A spraying drone needs a 16 litre tank that also carries its 6 kg battery and its pump. Datum: centre of the battery's bed, y to the tail.

- Battery tray: 155 mm wide, M5 at (±38, ±95), z = 0. Its strap: M5 at (±116, -25), z = 15.
- The tank hangs from two bars: M5 at x = ±172, y = -35, 0, 35, z = -85.
- Filler neck: 88 mm, at (0, -200, -15), leaning 14 degrees forward.
- Pump: M5 at x = ±36, 46 and 106 mm down a plane that starts at (0, -131, -204) and falls 10 degrees rearward.
- Strainer and float switch: 32 mm fittings at (0, 32) and (0, 78), z = -228.
- All M5 screws enter closed bosses, 11 mm across.
- Legs, 22 mm thick at y = ±65, lean 20 degrees; their axes pass x = ±168 at z = 0 and ±204 at z = -100.
- It empties 8 degrees nose-down. Landing shock 3 g; pressure 0.02 bar; pesticide.
- 500 a year.

The tank is a closed hollow body with lugs and a trough, and 500 a year won't repay a blow mould. Rotational moulding suits both. HDPE resists pesticides and can be welded.

- The wall is 3 mm, and the body's edges are rounded 22 mm so that the powder flows evenly. With sharp edges on the trough the wall would come out uneven there, so they are rounded too: 5 mm round the rim, and 10 mm along the floor's sides, where the wall would be thinnest.
- The floor falls 10 degrees from the front and 20 degrees from the sides into a flat sump, so liquid still runs to the strainer with the nose 8 degrees down.
- The battery lies in a trough 172 mm wide with sloping sides.
- Hollow lugs reach out under the bars, between the legs. With about 25 kg hanging on six bosses, a 3 g landing pulls each with about 120 N on average. The full tank's weight lies about 15 mm ahead of the middle bosses, which adds 736 N x 15 mm / (4 x 35 mm) = 80 N to each of the two front ones: they take about 200 N.
- The upper sides lean in, to follow the legs.
- The mouth is routed to 88 mm. Sixteen 11 mm holes and two of 32 mm are drilled in a jig; the bosses and fittings are welded in, so no screw leads through the wall.
- The volume is to be checked by filling.

CAD program (build123d, mm):

```python
"""Tank."""

import functools
import math
from typing import NamedTuple
from build123d import *

UP = (Align.CENTER, Align.CENTER, Align.MIN)
PITCH = {3: 0.5, 4: 0.7, 5: 0.8, 6: 1}  # ISO metric coarse
PLUS_X = (1, 0, 0)
MINUS_X = (-1, 0, 0)
PLUS_Y = (0, 1, 0)
PLUS_Z = (0, 0, 1)
MINUS_Z = (0, 0, -1)


def sin(angle):
    return math.sin(math.radians(angle))


def cos(angle):
    return math.cos(math.radians(angle))


def tan(angle):
    return math.tan(math.radians(angle))


def corners(x, y):
    return [(x, y), (-x, y), (-x, -y), (x, -y)]


class Bore(NamedTuple):
    """A hole from its mouth. kind: "plain", "reamed", "tapped" (through) or "blind" (tapped, and drilled two pitches deeper)."""

    at: tuple
    along: tuple
    d: float
    depth: float
    kind: str = "plain"


SKID_X = 288
LEG_LEAN = 20
SLEEVE_FOAM_D = 38
SKID_Z = SLEEVE_FOAM_D / 2
TANK_Z, TANK_WALL, TANK_R, TANK_FLOOR, TANK_SHOULDER = 350, 3, 22, -204, 15
NECK_LEAN = 14
NECK_Y = -200
DECK_START_Y = -140
NECK_FOOT = (0, NECK_Y, (NECK_Y - DECK_START_Y) * tan(NECK_LEAN))
NECK_AXIS = (0, -sin(NECK_LEAN), cos(NECK_LEAN))
NECK_MOUTH_D = 88
FLOOR_Y, FLOOR_FALL, SUMP_Z, SUMP_HALF, SUMP_FLARE = -131, 10, -228, 36, 20
BELLY = Plane((0, FLOOR_Y, TANK_FLOOR), x_dir=PLUS_X, z_dir=(0, sin(FLOOR_FALL), cos(FLOOR_FALL)))  # the falling floor, under which the pump hangs
TANK_FACETS = [  # a point of each facet and the way it faces; those that face +x have a twin on the left
    ((0, 0, TANK_SHOULDER), PLUS_Z), (NECK_FOOT, NECK_AXIS),
    ((0, 0, SUMP_Z), MINUS_Z), (tuple(BELLY.origin), tuple(-BELLY.z_dir)), ((SUMP_HALF, 0, SUMP_Z), (sin(SUMP_FLARE), 0, -cos(SUMP_FLARE))),
    ((160, 0, 0), PLUS_X), ((138, 0, TANK_SHOULDER), (70, 0, 22)), ((160, 0, -88), (116, 0, -50)),
    ((0, -282, -35), (0, -127, -98)), ((0, -184, -162), (0, -42, -52)), ((60, -274, -33), (68, -55, -27)), ((76, -200, -21), (40, -42, 70)),
    ((0, 175, 0), PLUS_Y), ((0, 122, 0), (0, 45, 30)), ((0, 175, -150), (0, 1, -0.8)),
    ((160, 100, 0), (1, 1, 0))]  # the rear partly balances the neck's overhang
BED_HALF, BED_FLARE, BED_FLOOR_R, BED_RIM_R = 86, 50, 10, 5  # the trough that the battery lies in; its edges are rounded for an even wall
LUG_TOP, LUG_HALF_LENGTH, LUG_REACH, LUG_R = -85, 58, 188, 6
TANK_LUG_FACETS = [((0, 0, LUG_TOP), PLUS_Z), ((LUG_REACH, 0, 0), PLUS_X), ((120, 0, 0), MINUS_X), ((LUG_REACH, 0, LUG_TOP - 20), (22, 0, -35)),
                   ((LUG_REACH, LUG_HALF_LENGTH - 2, 0), (1, 20, 0)), ((LUG_REACH, 2 - LUG_HALF_LENGTH, 0), (1, -20, 0))]
INSERT_HOLE = 11
INSERT_HEAD = 2
BAR, BAR_SCREW_YS = 12, (-35, 0, 35)
BAR_Z = TANK_Z + LUG_TOP + INSERT_HEAD + BAR / 2
TANK_CLAMP_REACH = 22
TANK_CLAMP_AT = (BAR_Z - SKID_Z + TANK_CLAMP_REACH * sin(LEG_LEAN)) / cos(LEG_LEAN)
BAR_X = SKID_X - TANK_CLAMP_AT * sin(LEG_LEAN) - TANK_CLAMP_REACH * cos(LEG_LEAN)
TANK_SCREWS = [(s * BAR_X, y) for s in (1, -1) for y in BAR_SCREW_YS]
BED_SCREWS = corners(38, 95)
STRAP_X = 116
STRAP_Y = -25
PUMP_Y = 8
PUMP_SCREWS = [(x, PUMP_Y + 68 + y) for x, y in corners(36, 30)]
DRAIN_AT = (0, 32)
FLOAT_AT = (0, 78)
BUNG_HOLE = 32
INSERT_BORES = [Bore((x, y, 0), MINUS_Z, INSERT_HOLE, 5) for x, y in BED_SCREWS]
INSERT_BORES += [Bore((s * STRAP_X, STRAP_Y, TANK_SHOULDER), MINUS_Z, INSERT_HOLE, 5) for s in (1, -1)]
INSERT_BORES += [Bore((x, y, LUG_TOP), MINUS_Z, INSERT_HOLE, 5) for x, y in TANK_SCREWS]
INSERT_BORES += [Bore(tuple(BELLY.from_local_coords(at)), tuple(BELLY.z_dir), INSERT_HOLE, 5) for at in PUMP_SCREWS]
BUNG_BORES = [Bore((*at, SUMP_Z), PLUS_Z, BUNG_HOLE, 5) for at in (DRAIN_AT, FLOAT_AT)]


def drill(bores):
    for b in bores:
        with Locations(Plane(b.at, z_dir=b.along)):
            Cylinder(b.d / 2, b.depth, align=UP, mode=Mode.SUBTRACT)
            if b.kind == "blind":
                Cylinder((b.d - PITCH[b.d]) / 2, b.depth + 2 * PITCH[b.d], align=UP, mode=Mode.SUBTRACT)


NECK = Plane(NECK_FOOT, x_dir=PLUS_X, z_dir=NECK_AXIS)


def faceted(facets, radius, wall):
    """The body inside the facets, with all edges rounded, less a wall."""
    with BuildPart() as body:
        Box(900, 900, 900)
        for at, out in facets:
            out = Vector(out).normalized()
            split(bisect_by=Plane(Vector(at) - out * radius, z_dir=out), keep=Keep.BOTTOM)
        offset(amount=radius - wall, kind=Kind.ARC)
    return body.part


def on_the_left(facets):
    return [((-at[0], *at[1:]), (-out[0], *out[1:])) for at, out in facets]


@functools.cache
def tank_body(wall):
    twins = on_the_left([(at, out) for at, out in TANK_FACETS if out[0] > 0])
    floor_half = BED_HALF + wall * tan((90 - BED_FLARE) / 2)
    with BuildPart() as body:
        add(faceted(TANK_FACETS + twins, TANK_R, wall))
        with BuildSketch(Plane.XZ) as trough:
            Polygon((-floor_half, -wall), (floor_half, -wall), (floor_half + 25 * tan(BED_FLARE), 25 - wall), (-floor_half - 25 * tan(BED_FLARE), 25 - wall),
                    align=None)
            fillet(trough.vertices().group_by(Axis.Y)[0], BED_FLOOR_R + wall)
        extrude(amount=200, both=True, mode=Mode.SUBTRACT)
        fillet(body.edges(Select.NEW), BED_RIM_R - wall)  # the rim, all round
        for facets in (TANK_LUG_FACETS, on_the_left(TANK_LUG_FACETS)):
            add(faceted(facets, LUG_R, wall))
            fillet(body.edges(Select.NEW), 2 + wall)
    return body.part


with BuildPart() as tank:
    add(tank_body(0))
    add(tank_body(TANK_WALL), mode=Mode.SUBTRACT)
    with Locations(NECK):
        Cylinder(NECK_MOUTH_D / 2, 2 * TANK_WALL + 2, mode=Mode.SUBTRACT)
    drill(INSERT_BORES + BUNG_BORES)

result = tank.part
```
